- Closes the outer end of a drone's arm tube, and holds and cools a navigation lamp.
- Six to an aircraft, 720 a year.
- Datum: the tube's axis, with x counted outward from the rotor's axis.
- The tube has a 46 mm bore and ends at x = 42, flush with the clamp round it.
- Two M4 screws come in level from both sides at x = 30, through clamp and tube.
- LED module: a 20 mm disc giving off 1 W, its back at x = 53, facing outward. Its 2.5 mm lead comes through the tube.
- Lens: 29.9 mm across, seated at x = 53, tip at x = 73.
- A guard bar runs below, 28 mm from the axis, as far as x = 56.
- Rain, knocks when the arm is folded, up to 40 °C.

Everything but the screws is round the tube's axis, so the bezel is turned from 6061 bar. Aluminium also spreads the lamp's heat, which the carbon tube would hardly take.

A 45.8 mm spigot goes 22 mm into the tube, and a 54 mm flange stops against tube and clamp, 1 mm clear of the guard bar. The spigot is bored to 34 mm. That saves weight and leaves a wall of 5.9 mm, eight turns of thread for each M4 screw.

The LED lies on a 3 mm floor with a 6 mm hole for its lead. About 5,000 mm² of metal is in the open air. At 10 W/m²K, 1 W warms it by some 20 K.

In front, a crown 46 mm across surrounds the lens for 12 mm, so a knock from the side meets metal first. The lens tip still stands 8 mm proud and can be hit end on. Eight notches, 7 mm wide and 7 deep, are milled into the crown.

CAD program (CadQuery, mm):

```python
"""Lamp bezel. Plugs the tube's end, and cools the lamp."""

import cadquery as cq

TUBE_ID = 46
LEAD = 0.5  # lead-in of seats and spigots
POD_X1 = 42
LAMP_SCREW_X = 30
LAMP_R = 27
LAMP_X1 = 53
CROWN_R = 23
CROWN_X1 = 65
LAMP_SPIGOT = 22
LENS_D = 30
LED_X = 53
CROWN_NOTCHES, CROWN_DEPTH = 8, 7
LAMP_ROOM_D = 34
LAMP_FLOOR = 3
LAMP_LEAD_D = 6


def hole(x, d, depth):
    """A cutter along the axis, from x."""
    return cq.Workplane("YZ", origin=(x, 0, 0)).circle(d / 2).extrude(depth)


spigot, back = TUBE_ID / 2 - 0.1, POD_X1 - LAMP_SPIGOT

bezel = (
    cq.Workplane("XY")
    .polyline([
        (back, 0), (back, spigot - LEAD), (back + LEAD, spigot), (POD_X1, spigot), (POD_X1, LAMP_R),
        (LAMP_X1 - 3, LAMP_R), (LAMP_X1, CROWN_R), (CROWN_X1 - 2, CROWN_R), (CROWN_X1, CROWN_R - 2),
        (CROWN_X1, 0),
    ])
    .close()
    .revolve(360, (0, 0, 0), (1, 0, 0))
    .cut(hole(back, LAMP_ROOM_D, LED_X - LAMP_FLOOR - back))
    .cut(hole(back, LAMP_LEAD_D, LED_X - back))
    .cut(hole(LED_X, LENS_D, CROWN_X1 - LED_X))
)

screw = cq.Workplane("XZ", origin=(LAMP_SCREW_X, 0, 0)).circle(4 / 2).extrude(LAMP_R, both=True)
bezel = bezel.cut(screw)

notch = (
    cq.Workplane("YZ", origin=(CROWN_X1 - CROWN_DEPTH, 0, 0))
    .center(CROWN_R - 0.5, 0)
    .rect(11, 7)
    .extrude(CROWN_DEPTH)
    .edges("|X")
    .fillet(3)
)
for k in range(CROWN_NOTCHES):
    bezel = bezel.cut(notch.rotate((0, 0, 0), (1, 0, 0), 360 * (k + 0.5) / CROWN_NOTCHES))

result = bezel
```
